One screw at the back holds down the rear end of an instrument's top cover. This piece gives that screw something to pull on. Datum: the screw's axis, on the inner face of the tower's rear panel; z up.

- An M4 screw comes from outside through a slot in the panel's tab, which is 1.2 mm thick and ends 2 mm above the axis.
- The cover's steel end plate lies in the same plane as the tab, and starts 2.6 mm above the axis.
- The piece must belong to the cover, and lift off with it.
- A notch in the frame behind it is 36 mm wide and 6.3 mm deep.
- There is no access from inside once the cover is on.
- 30 a year.

With no hand inside, the thread has to stay on the cover. Tab and end plate share one plane, so a flat piece can bridge them: its upper part is welded to the end plate, and its lower part lies behind the tab, where the screw draws it tight.

It is cut from the same 1.2 mm DC01 sheet as the cover, so it welds evenly and takes the same coat. The sheet would hold less than two turns of an M4 thread, so a 5.4 mm hole takes a pressed-in nut instead.

At 20 mm wide it has 8 mm to spare on each side of the notch. It reaches 14 mm above the axis, which gives an 11.4 mm lap on the end plate for the weld, and 8 mm below it for a seat on the tab. Corners are rounded to 2 mm.

The part in build123d (millimetres):

```python
"""Cover lug. Welded inside the cover's end; the rear screw draws it, by its clinch nut, on the shell's tab. Origin: rear face, on the screw."""

from build123d import *

UP = (0, 0, 1)
REAR = (0, -1, 0)
CLINCH_HOLE = {3: 4.2, 4: 5.4}
SHEET = 1.2
COVER_LUG = (20, 22)
LUG_FOOT = 8
BELOW = (Align.CENTER, Align.CENTER, Align.MAX)


def place(point, way=UP, along=None):
    """The location whose z points along way."""
    return Plane(origin=point, x_dir=along, z_dir=way).location


def span(size, middle=0):
    return (middle - size / 2, middle + size / 2)


def outline(corners, plane=Plane.XY):
    """A closed sketch through corners (u, v), or (u, v, radius) where they are rounded."""
    with BuildSketch(plane) as sketch:
        ring = [c[:2] for c in corners]
        area = sum(a[0] * b[1] - a[1] * b[0] for a, b in zip(ring, ring[1:] + ring[:1]))
        Polygon(*(ring if area > 0 else ring[::-1]), align=None)
        for u, v, *radius in corners:
            if radius and radius[0]:
                fillet(sketch.vertices().sort_by_distance((u, v, 0))[0], radius[0])
    return sketch.sketch


def rounded(us, vs, radius, plane=Plane.XY):
    return outline([(us[0], vs[0], radius), (us[1], vs[0], radius), (us[1], vs[1], radius), (us[0], vs[1], radius)], plane)


def holes(points, way, d, depth):
    """Plain holes that start on a face which looks along way."""
    with Locations(*[place(p, way) for p in points]):
        Cylinder(d / 2, depth, align=BELOW, mode=Mode.SUBTRACT)


width, height = COVER_LUG
with BuildPart() as lug:
    extrude(rounded(span(width), (-LUG_FOOT, height - LUG_FOOT), 2, Plane.XZ), -SHEET)
    holes([(0, 0, 0)], REAR, CLINCH_HOLE[4], SHEET)

result = lug.part
```
